In a plier stapler the magazine holds the staple strip, guides the blade from behind and swings on the pivot. All positions are from the pivot axis. Staples have a 12.7 mm crown and 6 mm legs; they straddle a rail 11.4 mm wide, 6 mm high and 0.6 mm thick, and leave at the front through a chute between 45.8 and 45.15 mm ahead. The rail has two tabs, 3 mm wide, that go down through the floor 7.3 and 76.7 mm behind and are clinched under it. A nose plate, with wings 14.8 mm apart inside, closes the front. It is held by two 2.4 mm holes in each wing, both 38 mm ahead, one 2.5 mm below and one 10 mm above. The lever's walls are 15.0 mm apart, and its 3.6 mm wide tip passes through the middle of the front. The pivot pin is 4 mm. A spring toe of 1.4 mm wire presses down 8.1 mm ahead and 2.8 mm below with up to 36 N. A 2 mm wire hook, pulled rearward by up to 8 N, must anchor in the floor 98 mm behind. Strips enter from the rear. Quantity: 200,000 yearly.

The staples set the inside width: 13.1 mm leaves 0.4 mm beside the crown. With 0.8 mm DC01 the outside is 14.7 mm, which still swings inside the lever. Loads are small, so soft sheet is enough; it is formed in a progressive die, closed over a mandrel and chromed.

Just above the staples each wall steps inward by 0.8 mm. The upper walls are then 11.5 mm apart, too close for a 12.7 mm crown to lift out. They rise into two ears, with 4.2 mm holes for the pin, and a notch in the edge seats the spring's toe.

At the front, posts rise beside the chute. Their flanges turn inward behind the blade and leave 4.4 mm between them for the lever's tip. Once the nose plate is on, two pips are half-sheared from each post into the holes of its wings, and hold it. Two slots in the floor locate the rail. Further back, a slot and a notch leave a 2.2 mm bar for the hook. The rear corners flare outward to lead strips in.

CAD program (FreeCAD, mm):

```python
"""Magazine."""

import math

import FreeCAD as App
import Part
from FreeCAD import Vector

LEG = 6
STAPLE_WIRE = 0.5
STAPLE_PITCH = 0.6
CHANNEL_W = 13.1
CHUTE = STAPLE_PITCH + 0.05
MAG_T = 0.8
NOSE_T = 1.2
RAIL_T = 0.6
FOLD_R = 0.4
EDGE_PLAY = 0.1
MAG_W = CHANNEL_W + 2 * MAG_T
FRONT = -47
FLOOR, STEP_Z, LIP_Z, LIP_END, MAG_END = -13.3, -6.4, -2.6, 65.3, 103.3
STEP_ANGLE, STEP_FLAT, CORNER_R, CORNER_IN, CORNER_ANGLE = 35, 0.85, 4.5, 1.4, -10
EAR_R, POST_L, POST_TOP, GUIDE_GAP = 4.6, 11, 13.5, 4.4
PIP_D, PIP_H, PIPS = 2.4, 0.5, [(-38, -2.5), (-38, 10)]
BED = FLOOR + MAG_T
CROWN_Z = BED + LEG + STAPLE_WIRE
GUIDE_Z = CROWN_Z + 0.5
FACE_X = FRONT + NOSE_T
CHUTE_X = FACE_X + CHUTE
LIP_START = CHUTE_X + POST_L + 1.5
RIVET_D = 4
RIVET_PLAY = 0.2
BAR_X, BAR_L, HOOK_SLOT_L, HOOK_SLOT_W = 97.1, 2.2, 7.2, 2.6
CLINCH_W = 3
CLINCHES = [(8, 180), (76, 0)]
DRIVER_WIRE = 1.4
DRIVER_KNEE = 2.1
DRIVER_LEG = 6  # on the magazine
TOE_X, TOE_Z = -(DRIVER_LEG + DRIVER_KNEE), -(DRIVER_WIRE + RIVET_D + 0.1) / 2  # level with the bottom of the spring's coil, which presses up under the rivet

X, Y, Z = Vector(1, 0, 0), Vector(0, 1, 0), Vector(0, 0, 1)


def edge_near(shape, point):
    """The edge whose middle is nearest to a point."""
    return min(shape.Edges, key=lambda e: e.CenterOfMass.distanceToPoint(point))


def slot(centre, length, width, along, depth):
    """A slot with round ends, extruded by the vector depth."""
    side = along.cross(depth).normalize() * (width / 2)
    flat = along * ((length - width) / 2)
    tip = along * (length / 2)
    a, b = centre + flat + side, centre + flat - side
    c, d = centre - flat - side, centre - flat + side
    outline = [
        Part.Arc(a, centre + tip, b),
        Part.LineSegment(b, c),
        Part.Arc(c, centre - tip, d),
        Part.LineSegment(d, a),
    ]
    return Part.Face(Part.Wire([g.toShape() for g in outline])).extrude(depth)


def lip_side():
    """A wall above its step: the lip, with the ear that hangs on the rivet."""
    ear = Part.makeCylinder(EAR_R, MAG_W, Vector(0, 0, 0), Y)
    side = Part.makeBox(LIP_END - LIP_START, MAG_W, LIP_Z - STEP_Z, Vector(LIP_START, 0, STEP_Z))
    side = side.fuse(ear).removeSplitter()
    corners = [
        e for e in side.Edges
        if abs(e.CenterOfMass.z - LIP_Z) < 0.1 and abs(e.CenterOfMass.y - MAG_W / 2) < 0.1
    ]
    side = side.makeFillet(1.5, corners)
    # The notch that a toe of the driver spring drops into
    notch = slot(
        Vector(TOE_X, 0, TOE_Z - (DRIVER_WIRE + EDGE_PLAY) / 2 + 5 / 2),
        5, DRIVER_WIRE + 0.3, Z, Y * MAG_W,
    )
    rivet_hole = Part.makeCylinder((RIVET_D + RIVET_PLAY) / 2, MAG_W, Vector(0, 0, 0), Y)
    return side.cut(notch).cut(rivet_hole)


def wall_side():
    """The flat of a wall, with the side of the chute and the post behind it."""
    low, front, fold, post, relief = BED + FOLD_R, FACE_X + 0.3, CHUTE_X + MAG_T + FOLD_R, CHUTE_X + POST_L, GUIDE_Z - 1
    outline = [
        (front, low), (MAG_END, low), (MAG_END, STEP_Z), (post, STEP_Z),
        (post, POST_TOP), (fold, POST_TOP), (fold, relief), (front, relief), (front, low),
    ]
    wire = Part.makePolygon([Vector(px, CHANNEL_W / 2, pz) for px, pz in outline])
    side = Part.Face(wire).extrude(Y * MAG_T)
    side = side.makeFillet(CORNER_R, [edge_near(side, Vector(MAG_END, y, STEP_Z))])
    side = side.makeFillet(2, [edge_near(side, Vector(post, y, POST_TOP))])
    return side.cut(slot(Vector(fold, CHANNEL_W / 2, relief + 0.5), 2, 1, X, Y * MAG_T))


def step_sheet():
    """Sheet that steps inward from the top of a wall, and then goes on up."""
    angle = math.radians(STEP_ANGLE)
    inner, outer = FOLD_R, FOLD_R + MAG_T
    y1, z1 = y - r, STEP_Z
    y2 = y1 + 2 * r * math.cos(angle) - STEP_FLAT * math.sin(angle)
    z2 = z1 + 2 * r * math.sin(angle) + STEP_FLAT * math.cos(angle)
    top = z2 + EAR_R - STEP_Z

    def lower(radius, a):
        return Vector(-MAG_END, y1 + radius * math.cos(a), z1 + radius * math.sin(a))

    def upper(radius, a):
        return Vector(-MAG_END, y2 - radius * math.cos(a), z2 - radius * math.sin(a))

    foot_outer = Vector(-MAG_END, y1 + outer, z1 - MAG_T)
    foot_inner = Vector(-MAG_END, y1 + inner, z1 - MAG_T)
    top_outer = Vector(-MAG_END, y2 - inner, top)
    top_inner = Vector(-MAG_END, y2 - outer, top)
    outline = [
        Part.LineSegment(foot_outer, lower(outer, 0)),
        Part.Arc(lower(outer, 0), lower(outer, angle / 2), lower(outer, angle)),
        Part.LineSegment(lower(outer, angle), upper(inner, angle)),
        Part.Arc(upper(inner, angle), upper(inner, angle / 2), upper(inner, 0)),
        Part.LineSegment(upper(inner, 0), top_outer),
        Part.LineSegment(top_outer, top_inner),
        Part.LineSegment(top_inner, upper(outer, 0)),
        Part.Arc(upper(outer, 0), upper(outer, angle / 2), upper(outer, angle)),
        Part.LineSegment(upper(outer, angle), lower(inner, angle)),
        Part.Arc(lower(inner, angle), lower(inner, angle / 2), lower(inner, 0)),
        Part.LineSegment(lower(inner, 0), foot_inner),
        Part.LineSegment(foot_inner, foot_outer),
    ]
    return Part.Face(Part.Wire([g.toShape() for g in outline])).extrude(X * (2 * MAG_END))


def floor_openings():
    """Two slots that locate the rail's tabs, and a slot and a notch that leave a bar for the rod's hook."""
    clinch_l = FOLD_R + RAIL_T + 0.05
    clinch_w = CLINCH_W + 0.1
    clinches = [x + math.cos(math.radians(heading)) * clinch_l / 2 for x, heading in CLINCHES]
    hooks = [BAR_X - HOOK_SLOT_L / 2, BAR_X + BAR_L + HOOK_SLOT_L / 2]
    return [
        Part.makeBox(clinch_l, clinch_w, MAG_T, Vector(x - clinch_l / 2, -clinch_w / 2, FLOOR))
        for x in clinches
    ] + [
        slot(Vector(x, 0, FLOOR), HOOK_SLOT_L, HOOK_SLOT_W, X, Z * MAG_T)
        for x in hooks
    ]


staked = True

y, r = (MAG_W - MAG_T) / 2, FOLD_R + MAG_T / 2
magazine = wall_side()
if staked:  # pips are half-sheared from the post into the holes of the nose plate's wing
    pips = [Part.makeCylinder(PIP_D / 2, PIP_H, Vector(px, MAG_W / 2, pz), Y) for px, pz in PIPS]
    dents = [Part.makeCylinder(PIP_D / 2, PIP_H, Vector(px, CHANNEL_W / 2, pz), Y) for px, pz in PIPS]
    magazine = magazine.fuse(pips).cut(dents)

# The rear corner flares, to lead the staples in
crease_in = (CORNER_R - CORNER_IN) / math.sqrt(2)
crease = App.Placement(
    Vector(MAG_END - CORNER_R + crease_in, y + r, STEP_Z - CORNER_R + crease_in),
    App.Rotation(Y, 45),
)
crease_l = 2 * (math.sqrt(2) * CORNER_R - (CORNER_R - CORNER_IN))
beyond = Part.makeBox(20, 20, 10, Vector(-10, -10, 0))
beyond.Placement = crease
corner = magazine.common(beyond).rotated(crease.Base, crease.Rotation.multVec(X), CORNER_ANGLE)
bend = Part.makePlane(crease_l, MAG_T, Vector(-crease_l / 2, -r - MAG_T / 2, 0))
bend = bend.revolve(Vector(0, 0, 0), Vector(-1, 0, 0), -CORNER_ANGLE)
bend.Placement = crease
magazine = magazine.cut(beyond).fuse(bend).fuse(corner)

# The step keeps the staples down
magazine = magazine.fuse(step_sheet().common(lip_side()))

# The post's flange guides the blade from behind
flange = Part.makeBox(
    3 * MAG_T, MAG_W / 2 - GUIDE_GAP / 2, POST_TOP - GUIDE_Z,
    Vector(CHUTE_X, GUIDE_GAP / 2, GUIDE_Z),
)
flange_mid = (GUIDE_Z + POST_TOP) / 2
flange = flange.makeFillet(FOLD_R + MAG_T, [edge_near(flange, Vector(CHUTE_X, MAG_W / 2, flange_mid))])
flange_inside = Part.makeBox(
    2 * MAG_T, CHANNEL_W / 2 - GUIDE_GAP / 2, POST_TOP - GUIDE_Z,
    Vector(CHUTE_X + MAG_T, GUIDE_GAP / 2, GUIDE_Z),
)
flange_inside = flange_inside.makeFillet(
    FOLD_R, [edge_near(flange_inside, Vector(CHUTE_X + MAG_T, CHANNEL_W / 2, flange_mid))]
)
magazine = magazine.fuse(flange.cut(flange_inside)).removeSplitter()
magazine = magazine.fuse(magazine.mirror(Vector(0, 0, 0), Y))

channel_mid = (CHUTE_X + MAG_END) / 2
channel = Part.makeBox(MAG_END - CHUTE_X, MAG_W, 2 * MAG_T, Vector(CHUTE_X, -MAG_W / 2, FLOOR))
channel = channel.makeFillet(
    FOLD_R + MAG_T,
    [edge_near(channel, Vector(channel_mid, side * MAG_W / 2, FLOOR)) for side in (-1, 1)],
)
channel_inside = Part.makeBox(MAG_END - CHUTE_X, CHANNEL_W, MAG_T, Vector(CHUTE_X, -CHANNEL_W / 2, BED))
channel_inside = channel_inside.makeFillet(
    FOLD_R,
    [edge_near(channel_inside, Vector(channel_mid, side * CHANNEL_W / 2, BED)) for side in (-1, 1)],
)
magazine = magazine.fuse(channel.cut(channel_inside)).cut(floor_openings())

result = magazine.removeSplitter()
Part.show(result)
```
